A radiator hangs on a transformer tank by two of these, each joining an 88.9 × 3.6 mm pipe to a valve seat. All depths run back from the gasket face.

The seat is 150 mm square, with four M16 studs on a 160 mm circle, on the diagonals. The pipe arrives square to the face and ends at a depth of 14 mm.

In transit a snap-in plastic cap closes the bore. It needs a bore of 86 mm and a groove 87.2 mm in diameter from depth 8 to 12, and it rests on the pipe's end. The gasket face must stay flat and clear.

Loads from the pipe are up to 2.2 kN along its axis and an estimated 1.8 kNm of bending, plus 200 kPa at the leak test. It lives outdoors. Make 4,000 a year.

I cut a square blank from S235 plate, which welds readily to the pipe, then mill it. Face, bore, cap groove and stud holes come from one set-up, so they stay true to each other. The pipe's socket is cut from the back in a second.

The socket is 90 in diameter and 4 deep. It centres the pipe with 1.1 of play and sets its end 14 behind the face, so the plate is 18 thick. Stud holes are 18, which gives M16 studs 2 of play.

Bending loads the worst studs with 1.8 kNm / (2 × 113 mm) = 8 kN each; the pull and test pressure bring that to about 8.8. The lever to the socket's edge is 35 mm, and the corner there is 122 wide and 18 thick: 8,800 × 35 / 6,590 = 47 MPa, well under the yield of 225 at this thickness.

The model, in FreeCAD:

```python
"""Flange. The gasket face lies on z = 0, the plate below it."""

import FreeCAD as App
import Part
from FreeCAD import Vector

flange_w, flange_t, flange_corner, flange_bore = 150, 18, 10, 86
bolt_circle, bolt_hole = 160, 18
socket_d, socket_depth = 90, 4  # the pipe's seat, welded from behind
cap_groove_d, cap_groove_w, cap_groove_depth = 87.2, 4, 8  # for the shipping cap's bead; it starts so far under the face

flange = Part.makeBox(flange_w, flange_w, flange_t, Vector(-flange_w / 2, -flange_w / 2, -flange_t))
corners = [e for e in flange.Edges if e.BoundBox.ZLength > flange_t / 2]
flange = flange.makeFillet(flange_corner, corners)

flange = flange.cut(Part.makeCylinder(flange_bore / 2, flange_t, Vector(0, 0, -flange_t)))
flange = flange.cut(Part.makeCylinder(socket_d / 2, socket_depth, Vector(0, 0, -flange_t)))

for angle in (45, 135, 225, 315):
    center = App.Rotation(Vector(0, 0, 1), angle).multVec(Vector(bolt_circle / 2, 0, -flange_t))
    flange = flange.cut(Part.makeCylinder(bolt_hole / 2, flange_t, center))

groove_bottom = Vector(0, 0, -cap_groove_depth - cap_groove_w)
flange = flange.cut(Part.makeCylinder(cap_groove_d / 2, cap_groove_w, groove_bottom))

result = flange
Part.show(result)
```
